This skirt clads the front half of a wafer grinder's welded tube frame on three sides, below the hoods. From the machine's middle, front face and floor, the frame's outer faces are at x ±548 and y 2 mm; its 60 mm tubes run at z 70 to 130 and 595 to 655 mm along the sides, at z 595 to 655 mm across the front, and upright at y 2 to 62 and 678 to 738 mm. A knee recess, 950 mm wide and open up to z 595 mm, is joined to the back of the front wall, and a removable panel of 613 x 461 mm lies flush in each side, centred at y 370, z 361 mm. The rear skirt begins at y 740.5 mm and the hood at z 656 mm. Hands and shoes touch it daily; 40 a year.

The frame carries all the load here, so the skirt only has to cover it, leave three openings and be safe to touch. A 2 mm sheet of DC01 does that, laser-cut, bent twice and welded to the tubes before powder coating. With both front corners bent, there is no corner seam to weld and grind where it shows.

It measures 1100 x 739.5 mm in plan and 585 mm in height, which leaves 1 mm to the rear skirt and 1 mm under the hood.

Each side opening is 616 x 465 mm. Its edges end exactly at the tubes, so the skirt takes nothing from the way between them, and the panel has 1.5 mm at each side.

The knee cut-out, 950 x 525 mm, runs out at the bottom. It leaves a 60 mm band above and a 75 mm leg at each side. These are slender, but front rail and posts lie right behind them.

The cut edges of outline and openings are broken 0.3 mm, as hands reach round them.

The model, in FreeCAD:

```python
"""Front skirt. x = 0 is the machine's middle and y = 0 its front face, but z = 0 is the skirt's lower edge, 70 above the floor."""

import FreeCAD as App
import Part
from FreeCAD import Vector


def pm(half, about=0):
    return about - half, about + half


WIDTH = 1100
DEPTH = 1480
SIDE, SEAM, SEAM_GAP = WIDTH / 2, DEPTH / 2, 1
DECK = 655  # the hoods stand on the frame here
SHEET, BEND = 2, 2
EDGE_BREAK = 0.3  # on cut and sawn edges that a hand meets; they are broken by hand before the coat
FOOT_H = 70
TUBE = 60
KNEE_W = 950
KNEE_TOP = DECK - TUBE
HATCH_W, HATCH_H, HATCH_Z = 616, 465, 362.5
HEIGHT = DECK - FOOT_H


def block(xs, ys, zs):
    size = [v[1] - v[0] for v in (xs, ys, zs)]
    return Part.makeBox(*size, Vector(xs[0], ys[0], zs[0]))


def rounded_block(xs, ys, zs, r):
    """A block with its two upright front edges rounded."""
    body = block(xs, ys, zs)
    middle = sum(zs) / 2
    front = [e for e in body.Edges
             if abs(e.CenterOfMass.z - middle) < 0.01 and abs(e.CenterOfMass.y - ys[0]) < 0.01]
    return body.makeFillet(r, front)


def cut_edges(part):
    """The rims of the sheet's outline and cut-outs on both of its faces, followed round the bends."""
    rims = []
    for edge in part.Edges:
        across_sheet = edge.Length < SHEET + 0.01
        bend_line = edge.BoundBox.ZLength > HEIGHT - 0.01 and edge.CenterOfMass.y < SHEET + BEND + 0.01
        if not across_sheet and not bend_line:
            rims.append(edge)
    return rims


deburred = True

outside = rounded_block(pm(SIDE), (0, SEAM - SEAM_GAP / 2), (0, HEIGHT), BEND + SHEET)
inside = rounded_block(pm(SIDE - SHEET), (SHEET, SEAM + 1), (0, HEIGHT), BEND)
skirt = outside.cut(inside)

# the cutters stand 1 mm proud of the sheet
skirt = skirt.cut(block(pm(KNEE_W / 2), (-1, SHEET + 1), (-1, KNEE_TOP - FOOT_H)))
skirt = skirt.cut(block(pm(SIDE + 1), pm(HATCH_W / 2, SEAM / 2), pm(HATCH_H / 2, HATCH_Z - FOOT_H)))
if deburred:
    skirt = skirt.makeChamfer(EDGE_BREAK, cut_edges(skirt))

result = skirt
Part.show(result)
```
